In the oil-wetted clamp of a rotary table, three of these parts turn with the spindle at up to 33 rpm and are squeezed between fixed faces to hold it still; at 50 tables a year that makes 150. Each is centred on a 107.98 mm pilot and pinched between rings of at least 148 mm outside diameter by eighteen M8 screws on a 126 mm circle. Further out it runs in a slot 1.0 mm wide, inside a 254 mm bore, and must run free when released. To clamp, 46 kN presses on a ring from 226 to 239 mm diameter, moves the part's rim up to 0.5 mm along the axis, and loads it with 817 Nm (2,450 / 3).

The disc must be stiff in turning yet give way along the axis. A flat ring of spring steel 0.8 mm thick does both, laser cut and then ground flat; in the 1.0 mm slot it has 0.1 mm free on each side.

Between the pinched hub and the pressed rim, 39 mm is free to bend. Taken as a strip, moving it 0.5 mm costs about E t³/L³ × 587 mm × 0.5 mm = 0.5 kN of the 46 kN. A 2 mm disc would cost some sixteen times as much. Shear at the hub's edge is only 817,000 / (2π × 74² × 0.8) = 30 MPa.

The outside is 242 mm, 1.5 mm beyond the pressed ring all round and 6 mm clear of the bore. The 108.2 mm bore slips over the pilot, and eighteen 8.4 mm holes pass the screws.

The model, in CadQuery:

```python
"""Turning disc."""

import cadquery as cq

DISC_T = 0.8
ROTOR_DISC_D = 242
ROTOR_DISC_BORE = 108.2
DISC_HOLE = 8.4

bore = ROTOR_DISC_BORE
outside = ROTOR_DISC_D
thickness = DISC_T
hole = DISC_HOLE

ring = (
    cq.Workplane("XY")
    .circle(outside / 2)
    .circle(bore / 2)
    .extrude(thickness)
    .faces(">Z")
    .workplane(origin=(0, 0, thickness))
    .polarArray(126 / 2, 0, 360, 18)
    .hole(hole)
)

result = ring
```
